- This piece ties down a 10.2 mm bundle of wires and hoses inside a robot's elbow. From the tie the bundle makes a free loop, which twists up to 160° each way as the forearm rolls.
- Datum: the roll axis, where it meets the back of a flat motor plate. z points away from the plate.
- Bundle's centre at the tie: x = −63, y = −23, z = 16 mm, within 1 mm. There it must run at 45° to the plate, toward +y and +z, so that the loop stays off the walls.
- Fixing: two M3 threads in the plate at x = −17.8, y = ±4.2.
- A screw with a 7 mm head at x = −31, y = 0 is loosened to tension a belt and must stay in reach.
- The plate has an opening 25 mm across on the axis, to be left free.
- A casting wall stands at y = −54.
- Load: about 3 N. Dry, some grease. 1,000 a year.

The tie point lies 45 mm beyond the threads and to one side, and the bundle has to leave at 45°. A flat arm reaches out to it, and a tongue bent up from the arm gives the angle. Both come from one laser-cut blank of 2 mm steel DC01, zinc plated.

The arm's head carries the two screws and stops 13.3 mm from the axis, just outside the opening. A 12 mm hole round the belt-tension screw lets its 7 mm head and the key through, so the hanger stays on while the belt is set.

The tongue is 16 mm wide and bent 45° on a 2 mm inside radius. The edge beside it is cut back 3 mm behind the bend line, which keeps the bend out of the corner. The tie sits 13 mm past the bend, in two notches that leave a 9 mm waist, with 8 mm of tongue beyond. The wires would chafe on a sharp laser-cut end as the loop twists, so the edges of the tongue's end are rounded to 0.5 mm before plating. The arm's far edge is at y = −46, 8 mm from the wall.

The part in CadQuery (millimetres):

```python
"""Cable hanger. Holds the harness on the fixed side of the forearm's roll joint. Its tongue aims the loop into the middle of the elbow.

The plate's back is z = 0. The roll axis stands at x = 10, so each x here is the brief's plus 10.
"""

import math
import cadquery as cq

SHEET = 2
CLEAR = {2.5: 2.9, 3: 3.4, 4: 4.5, 5: 5.5, 6: 6.6, 8: 9, 12: 13}
GEAR_20_POST_CIRCLE = 62

BRACKET_W = 16
BRACKET_HEAD = 8
TIE_NOTCH = 7
BRACKET_X, BRACKET_SPOTS = {32: -19, 20: -10}, [(-7.8, -4.2), (-7.8, 4.2)]
HANGER_KNEE, HANGER_BEND, HANGER_R, HANGER_TIE, HANGER_HALF = (-53, -30), 45, 2, 13, 11  # where the tongue is bent, its angle and radius; on to the tie; half the head

(x, y), bar, head = HANGER_KNEE, BRACKET_W / 2, BRACKET_SPOTS[0][0] + 4.5
sin, cos = math.sin(math.radians(HANGER_BEND)), math.cos(math.radians(HANGER_BEND))
HANGER_FACE = cq.Plane(
    origin=(x, y + HANGER_TIE * cos + HANGER_R * sin, SHEET + HANGER_R + HANGER_TIE * sin - HANGER_R * cos),
    xDir=(1, 0, 0),
    normal=(0, -sin, cos),
)  # the bundle lies on it, along its y

plate = (
    cq.Workplane("XY")
    .polyline([(head, -HANGER_HALF), (head, HANGER_HALF), (x + 3 * bar, HANGER_HALF), (x + 2 * bar, y - 3), (x + bar, y - 3), (x + bar, y),
               (x - bar, y), (x - bar, y - BRACKET_W), (x + 3 * bar, y - BRACKET_W)])
    .close()
    .extrude(SHEET)
    .edges("|Z")
    .filter(lambda e: abs(e.Center().y - y) > 0.01)
    .fillet(1.5)
    .pushPoints(BRACKET_SPOTS)
    .circle(CLEAR[3] / 2)
    .cutThruAll()
    .pushPoints([(-GEAR_20_POST_CIRCLE / 2 - BRACKET_X[20], 0)])
    .circle(6)
    .cutThruAll()  # the plate's screw stays in reach
)

bend = (
    cq.Workplane("XZ", origin=(x, y, 0))
    .moveTo(0, SHEET / 2)
    .rect(BRACKET_W, SHEET)
    .revolve(HANGER_BEND, (0, SHEET + HANGER_R), (1, SHEET + HANGER_R))
)

tongue = (
    cq.Workplane(HANGER_FACE)
    .moveTo(0, (BRACKET_HEAD - HANGER_TIE) / 2)
    .rect(BRACKET_W, BRACKET_HEAD + HANGER_TIE)
    .extrude(-SHEET)
    .pushPoints([(s * BRACKET_W / 2, 0) for s in (-1, 1)])
    .circle(TIE_NOTCH / 2)
    .cutThruAll()  # waist for the tie
)

hanger = plate.union(bend).union(tongue)
hanger = hanger.faces(">Z").edges().fillet(0.5)  # the tongue's end, where the twisting wires leave it

result = hanger
```
